This sliding bar carries a seam welder's upper wheel head and passes the air cylinder's force to it. Heights count from the slide's mouth. The guide is 280 mm long, closed at the top and lined with greased bronze faces 80 mm apart. A grease gap breaks the front and back faces from 130 to 140 mm above the mouth. The head's mounting plate, bolted below the bar with four M10 screws on a 46 mm square, travels from 14 to 102 mm below the mouth. On top, a coupling 25 mm high is held by four M8 screws on a 58 mm square and must stay inside the guide. The wheel pushes up with 6.6 kN, 125 mm in front of the bar's axis. One goes into each of 12 machines a year.

With the head raised, the guide leaves 280 + 14 − 25 = 269 mm for the bar. It is 265 mm long, which keeps 4 mm free above the coupling.

Cast iron runs well against greased bronze. A plain block milled from bar needs no pattern. The 79.9 mm square section leaves 0.1 mm of play.

The offset wheel gives 6.6 × 125 = 825 N m. Through the lower screw holes that is about 10 MPa of bending plus 1 MPa of compression, so stress does not decide the section. Bearing pressure matters more: with the head lowest, 163 mm stays engaged, of which 130 mm bears below the grease gap and 23 mm above it. This bronze has its centre 78 mm above the mouth and a second moment of 80 × 330,000 mm⁴, so the peak, at the bar's top, is 825,000 × 85 / (80 × 330,000) = 2.7 MPa.

Threads are 25 mm deep for the M10 screws and 18 mm for the M8.

The model, in build123d:

```python
"""Upper ram. Here z counts up from the bar's lower end, not from the slide's mouth."""

import math
from build123d import *

def grid(us, vs):
    return [(u, v) for u in us for v in vs]


def both(offset, middle=0):
    return (middle - offset, middle + offset)


def square(pitch):
    return grid(both(pitch / 2), both(pitch / 2))


CORE = {3: 2.5, 4: 3.3, 5: 4.2, 6: 5, 8: 6.8, 10: 8.5, 12: 10.2, 16: 14, 20: 17.5, 27: 25}
RAM = 80
RAM_L = 290
FORK_T = 25
FORK_SCREWS = square(58)
RAM_SCREWS = square(46)


def on(side, level, points=((0, 0),)):
    """Places on the face that looks toward side, with z pointing out of it."""
    turn = {"+Z": (0, 0, 0), "-Z": (180, 0, 0), "-Y": (90, 0, 0), "+Y": (-90, 0, 0), "+X": (0, 90, 0), "-X": (0, -90, 0)}[side]
    k = "XYZ".index(side[1])
    return [Location((*p[:k], level, *p[k:]), turn) for p in points]


def block(x, y, z, mode=Mode.ADD):
    """A box; each size is a centred width or a (from, to) pair."""
    spans = [s if isinstance(s, tuple) else both(s / 2) for s in (x, y, z)]
    with Locations(tuple((a + b) / 2 for a, b in spans)):
        Box(*(abs(b - a) for a, b in spans), mode=mode)


def drill(spots, d, depth):
    with Locations(*spots):
        Cylinder(d / 2, depth, align=(Align.CENTER, Align.CENTER, Align.MAX), mode=Mode.SUBTRACT)


def tap(spots, m, depth):
    """A blind thread, with its core hole three pitches deeper."""
    drill(spots, m, depth)
    drill(spots, CORE[m], depth + math.ceil(3 * (m - CORE[m])))


length = RAM_L - FORK_T
holes = FORK_SCREWS
thread = 8
depth = 18

with BuildPart() as ram:
    block(RAM - 0.1, RAM - 0.1, (0, length))
    tap(on("-Z", 0, RAM_SCREWS), 10, 25)
    tap(on("+Z", length, holes), thread, depth)

result = ram.part
```
